In a small toy gearbox the motor lies in an open bed, and this piece closes it. The datum is the motor's axis, in the plane where bed and cover meet, at the motor's front face; x runs toward the shaft. The can is 20.1 wide, 25 long and 15.1 over its flats, so 7.55 stands above the plane, and its front boss is 6.1 across and 1.6 long. The shaft is 9 long and turns a pinion 6 across. That drives a crown wheel below the plane, 20.5 across, centred at x 14.8, whose upright 2 mm pin needs its upper end held; the pin, 18 long to ISO 2338, ends 3.2 above the plane and can sink 0.1 further. Gear forces stay under 3 N. Bosses for two 2.2 mm screws stand at x -2, 14.5 to each side. Above, a screw head leaves 13 mm of room. Terminals at the motor's rear must stay free for soldered wires. We need 200,000 a year.

Forces here are tiny; what matters is that motor and crown wheel keep their distance. So one piece keeps the motor in its bed and also holds the free end of the wheel's pin. It is an ABS moulding, drawn upward from its 1.5 mm flange.

The hood is 20.4 mm wide and 7.6 mm deep inside, which leaves 0.05 mm over the can's flat. At the front, half a 6.2 mm hole closes round the motor's boss. The hood covers only the front 15 mm of the can and is open behind, so wires and terminals stay clear, and the core that forms it draws out freely.

Over the shaft a lower tunnel, 3.5 mm high, clears the pinion's 3 mm radius by 0.5. A round flange of 12.1 mm radius covers the crown wheel and keeps wires out of its teeth. On it stands a 4.6 mm boss with a blind 2.05 mm bore for the pin, chamfered because the pin is found blind. The bore is 3.8 mm deep, because the standard lets an 18 mm pin be 0.5 longer: such a pin ends 3.6 above the plane, and a bore of 3.3 mm, enough for the nominal pin, would let it hold the cover 0.3 mm off its bed. The boss ends 5 mm above the plane, which leaves 1.2 mm over the bore. The top ends 9.1 mm above the plane.

CAD program (OpenSCAD, mm):

```openscad
// Motor cover, drawn where it sits in the toy: up is +y, and the datum (motor's axis, front face) is at x 3, y 19.8, z 61.

$fn = 96;
eps = 0.01;

THIN = 1.5;  // walls and flange
DRAFT = 1.0;
PLAY = 0.2;  // between moulded pieces that move
BOND = 0.05;
LEAD = 0.3;
SCREW_CLEAR = 2.4;  // 2.2 tapping screw
GEAR_PIN = 2;
CRANK_Z = 61;
ROCKER_T = 2.8;
CROWN_X = 17.8;
BOX_FRONT = ROCKER_T + PLAY;  // y of the layers, from the front
OUTPUT_Y = BOX_FRONT + THIN + PLAY;
OUTPUT_T = 3.6;
WHEEL_T = 2;
WHEEL_Y = OUTPUT_Y + OUTPUT_T + PLAY;
BOX_SPLIT = WHEEL_Y + WHEEL_T + PLAY;
BOX_BACK = BOX_SPLIT + THIN;
CROWN_OUT = 10.1;
COVER_SCREWS = [[1, CRANK_Z + 14.5], [1, CRANK_Z - 14.5]];
COVER_FROM = -12;
MOTOR_D = 20.1;
MOTOR_FLATS = 15.1;
MOTOR_SHAFT_L = 9;
MOTOR_BOSS = 6.1;
MOTOR_BOSS_H = 1.6;
MOTOR_X = 3;
MOTOR_Y = BOX_BACK + MOTOR_FLATS / 2 + 0.05;

CROWN_PIN_Y = 5;
CROWN_PIN_L = 18;
PIN_OVER = 0.5;  // ISO 2338 lets a pin of this length be so much longer
CRADLE = MOTOR_D / 2 + 0.15;  // half the width of the motor's bed

top = MOTOR_Y + THIN;
can = MOTOR_Y + MOTOR_FLATS / 2 + 0.05;
shaft_end = MOTOR_X + MOTOR_SHAFT_L + 0.6;
pin_end = CROWN_PIN_Y + CROWN_PIN_L + PIN_OVER;

// A boss, peg or hole along y, d across at y0, narrowing toward y1.
module rod(x, z, y0, y1, d, draft = 0) {
    long = y1 - y0;
    translate([x, y0, z])
        rotate([-90, 0, 0])
            cylinder(h = long, d1 = d, d2 = d - 2 * long * tan(draft));
}

// The chamfer at the mouth of a hole that goes in from y, toward +y.
module lead_in(x, z, y, d, size = LEAD) {
    rod(x, z, y - 0.1, y + size + 0.1, d + 2 * size + 0.2, 45);
}

// A rib, pad or pocket along y, of this size at y0, narrowing toward y1; its foot goes eps below y0.
module block(x0, x1, z0, z1, y0, y1, draft = DRAFT) {
    long = y1 - y0;
    wide = x1 - x0;
    high = z1 - z0;
    lean = long * tan(draft);
    translate([(x0 + x1) / 2, y0, (z0 + z1) / 2])
        rotate([-90, 0, 0])
            hull() {
                linear_extrude(long, scale = [1 - 2 * lean / wide, 1 - 2 * lean / high])
                    square([wide, high], center = true);
                translate([0, 0, -eps])
                    linear_extrude(eps)
                        square([wide, high], center = true);
            }
}

module along_motor(x0, x1, d) {
    translate([x0, MOTOR_Y, CRANK_Z])
        rotate([0, 90, 0])
            cylinder(h = x1 - x0, d = d);
}

module flange() {
    translate([0, top, 0])
        rotate([90, 0, 0])
            linear_extrude(THIN) {
                translate([CROWN_X, CRANK_Z])
                    circle(CROWN_OUT + 2);
                translate([(COVER_FROM + CROWN_X - 3) / 2, CRANK_Z])
                    square([CROWN_X - 3 - COVER_FROM, 2 * CRADLE + 2 * THIN + 0.2], center = true);
                hull()
                    for (p = COVER_SCREWS)
                        translate(p)
                            circle(d = 6);
            }
}

difference() {
    union() {
        flange();
        // motor's can
        block(COVER_FROM, MOTOR_X + THIN + 0.1, CRANK_Z - CRADLE - THIN, CRANK_Z + CRADLE + THIN, top, can + THIN);
        // motor's shaft
        block(MOTOR_X, shaft_end + THIN, CRANK_Z - 5, CRANK_Z + 5, top, MOTOR_Y + 3.5 + THIN);
        // crown's pin
        rod(CROWN_X, CRANK_Z, top - eps, pin_end + 1.3, GEAR_PIN + 2.6, DRAFT);
    }

    block(COVER_FROM - 2, MOTOR_X + 0.1, CRANK_Z - CRADLE, CRANK_Z + CRADLE, MOTOR_Y, can, 0.55);
    along_motor(MOTOR_X - 1, MOTOR_X + 2, MOTOR_BOSS + 0.1);
    block(MOTOR_X + MOTOR_BOSS_H, shaft_end, CRANK_Z - 3.6, CRANK_Z + 3.6, MOTOR_Y, MOTOR_Y + 3.5);

    for (p = COVER_SCREWS)
        rod(p[0], p[1], MOTOR_Y - eps, top + eps, SCREW_CLEAR);
    rod(CROWN_X, CRANK_Z, MOTOR_Y - eps, pin_end + 0.1, GEAR_PIN + BOND);
    lead_in(CROWN_X, CRANK_Z, MOTOR_Y, GEAR_PIN + BOND);
}
```
